- Job: carries the linear slide of a tape-feeding module and bolts it to the customer's machine.
- Datum: the slide rail's underside, on its centre line at the end away from the motor; x runs toward the motor.
- Rail: 150 long, 40 wide, with a ground strip along each side. Six M3 screws come down through it at x = 15, 75 and 135, y = ±9, and reach 5.7 mm below it.
- The rail must come parallel to the plate without being set by hand.
- Machine: a flat face below, with M5 screws at x = 61.5 and 143.5, y = ±30.5. The rail's screws must not touch it.
- From x = 150.3 a sensor bracket stands beside the rail's line and reaches 5.5 mm below the datum.
- From x = 200 the motor and its adapter reach 8.5 mm below the datum, so the machine's face must end before them.
- Load: the module's weight and about 7 N along x, from the tape and the moving head. The slide's end-stop force stays within the slide.
- Dry indoor air; 40 a year; the whole module has a 3 kg limit.

The plate joins two fixed hole patterns and gives the rail a straight line to lie against. I mill it from C45 and nickel plate it against rust. Forty a year pay for no casting tool.

It is 6 mm thick, so the rail's 5.7 mm of screw finds thread all the way and still stays off the machine's face. The motor still hangs 2.5 mm below that face, which must end before x = 200. To lift the motor level with it would take 2.5 mm more plate, about 0.2 kg.

Two 2 mm pins stand at y = 21, at x = 15 and 135. The rail's ground strip is pushed against them before its screws are tightened. Their holes are 0.03 mm over size for retaining compound.

The plate is 70 mm wide, which leaves 4.5 mm outside the M5 holes' centres. Each of these holes has a recess 13 mm wide and 3 deep, with room for a washer. The plate is 148 mm long and so ends 2.3 mm before the sensor bracket. Over the first 19 mm it narrows to 59.

The part in FreeCAD (millimetres):

```python
"""Base plate. z = 0 is its underside, 6 mm below the rail's underside; x and y run from the brief's datum."""

import FreeCAD as App
import Part
from FreeCAD import Vector

Z = Vector(0, 0, 1)
CLEAR = {2: 2.4, 2.5: 2.9, 3: 3.4, 5: 5.5}
LEAD_IN = 0.3
BOND = 0.03  # the gap that retaining compound fills
CORNER = 0.5  # chamfer on the upright corners of plates
BASE_L, BASE_W, BASE_T = 148, 70, 6
BASE_NOTCH_L, BASE_NOTCH_W = 19, 5.5
BASE_HOLES = [Vector(x, y, BASE_T) for x in (61.5, 143.5) for y in (-30.5, 30.5)]  # M5 clearance, to the host
BASE_RECESS_D, BASE_RECESS_DEPTH = 13, 3
RAIL_W = 40
RAIL_HOLES = [Vector(x, y, 0) for x in (15, 75, 135) for y in (-9, 9)]  # KR20 pattern 18 x 60
PIN_D = 2
RAIL_PINS = [Vector(x, (RAIL_W + PIN_D) / 2, 0) for x in (15, 135)]  # the rail's datum strip lies against them


def bore(shape, places, way, d, depth, lead=0):
    """Holes from each place along way, with or without a lead-in."""
    shape = shape.cut([Part.makeCylinder(d / 2, depth, place, way) for place in places])
    if lead:
        shape = shape.cut([Part.makeCone(d / 2 + lead, d / 2, lead, place, way) for place in places])
    return shape


def moved(places, by):
    return [place + by for place in places]


neck = BASE_W - 2 * BASE_NOTCH_W
half = [
    (0, neck / 2 - CORNER),
    (CORNER, neck / 2),
    (BASE_NOTCH_L, neck / 2),
    (BASE_NOTCH_L, BASE_W / 2 - CORNER),
    (BASE_NOTCH_L + CORNER, BASE_W / 2),
    (BASE_L - CORNER, BASE_W / 2),
    (BASE_L, BASE_W / 2 - CORNER),
]
outline = [Vector(x, y, 0) for x, y in half] + [Vector(x, -y, 0) for x, y in reversed(half)]
plan = Part.Face(Part.makePolygon(outline + outline[:1]))
plate = plan.extrude(Z * BASE_T)

notch_corners = [Vector(BASE_NOTCH_L, y, BASE_T / 2) for y in (-neck / 2, neck / 2)]
plate = plate.makeFillet(
    3.5, [e for e in plate.Edges if any(e.CenterOfMass.distanceToPoint(p) < 0.01 for p in notch_corners)]
)

plate = bore(plate, BASE_HOLES, -Z, CLEAR[5], BASE_T)
plate = bore(plate, BASE_HOLES, -Z, BASE_RECESS_D, BASE_RECESS_DEPTH)
plate = bore(plate, RAIL_HOLES, Z, 3, BASE_T)
plate = bore(plate, moved(RAIL_PINS, Z * BASE_T), -Z, PIN_D + BOND, BASE_T, lead=LEAD_IN)

result = plate.removeSplitter()
Part.show(result)
```
